This shaft winds up a breaker's closing spring, turning 188° in 6 s under up to 185 N m, and is then flung through the rest of the turn. Along it, from the left bearing's middle, 12 mm wide needle bearings for 25 mm journals sit at 0, 114 and 176 mm; two clutches with 8 mm keyways fill 10 to 40 mm; 25 mm hubs are cross-drilled 6 mm at -12.5 (collar, 12 wide) and 50 mm, and 8 mm at 67, 96.5, 127.5 and 190.5 mm (crank, 16 wide). With the crank upright, the keyway faces up, the holes at -12.5, 96.5 and 127.5 are upright, those at 50 and 190.5 level, and that at 67 leans 35° forward. The spring pushes along the crank with up to 4780 N at 213 mm; 400 a year.

Six hubs, two clutches and three bearings share this shaft, so it keeps one diameter, 25 mm, from end to end. Everything slides on, and the whole length can be centreless ground. It is 217 mm long, from the collar's outer face to the crank's.

Needles run directly on the shaft, which calls for a hard surface: 16MnCr5, case-hardened and ground.

- **Bending:** the spring pushes 37 mm outside the last bearing. 4780 × 37 = 177 N m on 1534 mm³ is 115 MPa.
- **Crank's pin hole:** it lies square to the crank. Near full charge the spring pushes along the crank, so the hole then sits in the neutral plane of bending.
- **Keyway:** it is 28 mm long and only 3.1 mm deep, for a flat key. 185 N m at 12.5 mm radius is 14.8 kN, and on 20 × 2.0 mm of straight flank, above the key's chamfer, that makes 370 MPa. Its bottom corners have 0.2 mm radii, as sharp ones could crack in hardening. A stock key's edges are chamfered only 0.25 to 0.4 mm and would ride on radii of 0.5 mm.

CAD program (FreeCAD, mm):

```python
"""Camshaft, with the crank upright: x runs right, y to the rear, z up.

x = 0 is the collar's outer end, 18.5 mm left of the left bearing's middle. LEVER_IN, RIGHT_OUT and the places
named _X count from the breaker's middle instead, 69 mm right of that bearing's middle."""

import FreeCAD as App
import Part
from FreeCAD import Vector

RIGHT = Vector(1, 0, 0)
UP = Vector(0, 0, 1)
PLAY = 0.5  # side play of levers and links
RACE = 0.006  # taken off a journal on which needles run: ground to h6 at 60 HRC, and not plated
KEY_R = 0.2  # of the keyway's bottom corners: clears a stock key's edges, chamfered by 0.25 or more
HUB_PIN = 6
HEAVY_PIN = 8
PLATE_T = 6
LEFT_PLATE_X = -72
RIGHT_PLATE_X = 104
RIGHT_OUT = RIGHT_PLATE_X + PLATE_T
SHAFT_D = 25
NEEDLE_W = 12
HUB_GAP = (NEEDLE_W - PLATE_T) / 2 + PLAY
CAM_X = 64
CAM_PIN_INSET = 5.5
GEAR_X = -59
GEAR_T = 15
KEY_W = 8
KEY_LONG = 28
KEY_SEAT = 9.4
GEAR_LONG = 2 * GEAR_T
SOCKET_X = 23
SOCKET_W = 22
LEVER_IN = (SOCKET_X - SOCKET_W / 2, SOCKET_X + SOCKET_W / 2)
POINTER_X = -19
CRANK_T = 16
CLOSING_CRANK_X = RIGHT_OUT + HUB_GAP
COLLAR_W = 12
SHAFT_LONG = RIGHT_OUT - LEFT_PLATE_X + 2 * HUB_GAP + CRANK_T + COLLAR_W
CAMSHAFT_X = LEFT_PLATE_X - HUB_GAP - COLLAR_W
BRAKE_X = -2
BRAKE_PIN_ANGLE = 35
HUB_PIN_INSET = 6.5


def bar(d, start, end, edge=1):
    """A round bar along x with chamfered ends."""
    r = d / 2
    corners = [(start, 0), (start, r - edge), (start + edge, r), (end - edge, r), (end, r - edge), (end, 0), (start, 0)]
    profile = Part.Face(Part.makePolygon([Vector(x, y, 0) for x, y in corners]))
    return profile.revolve(Vector(0, 0, 0), RIGHT, 360)


def cross_hole(d, x, angle):
    """A pin hole through a shaft along x, square to an arm at that angle."""
    return Part.makeCylinder(d / 2, 70, Vector(x, 0, -35)).rotated(Vector(x, 0, 0), RIGHT, angle)


def drive_shaft(start, pins):
    return bar(SHAFT_D - RACE, 0, SHAFT_LONG).cut([cross_hole(d, x - start, angle) for x, angle, d in pins])


CAMSHAFT_PINS = [(CAMSHAFT_X + COLLAR_W / 2, 0, HUB_PIN), (POINTER_X, 90, HUB_PIN), (LEVER_IN[1] - HUB_PIN_INSET, 0, HEAVY_PIN),
                 (CLOSING_CRANK_X + CRANK_T / 2, 90, HEAVY_PIN), (CAM_X - CAM_PIN_INSET, 0, HEAVY_PIN)]


def key_outline(x, z):
    r = KEY_W / 2
    a, b = x - KEY_LONG / 2 + r, x + KEY_LONG / 2 - r
    edges = [
        Part.LineSegment(Vector(a, -r, z), Vector(b, -r, z)),
        Part.Arc(Vector(b, -r, z), Vector(b + r, 0, z), Vector(b, r, z)),
        Part.LineSegment(Vector(b, r, z), Vector(a, r, z)),
        Part.Arc(Vector(a, r, z), Vector(a - r, 0, z), Vector(a, -r, z)),
    ]
    return Part.Face(Part.Wire([e.toShape() for e in edges]))


part = drive_shaft(CAMSHAFT_X, [*CAMSHAFT_PINS, (BRAKE_X, BRAKE_PIN_ANGLE, HEAVY_PIN)])
keyway = key_outline(GEAR_X + GEAR_LONG / 2 - CAMSHAFT_X, KEY_SEAT).extrude(UP * (SHAFT_D - KEY_SEAT))
part = part.cut(keyway)

# the edges around the floor of the keyway
floor_edges = [e for e in part.Edges if abs(e.CenterOfMass.z - KEY_SEAT) < 1e-3]
result = part.makeFillet(KEY_R, floor_edges)
Part.show(result)
```
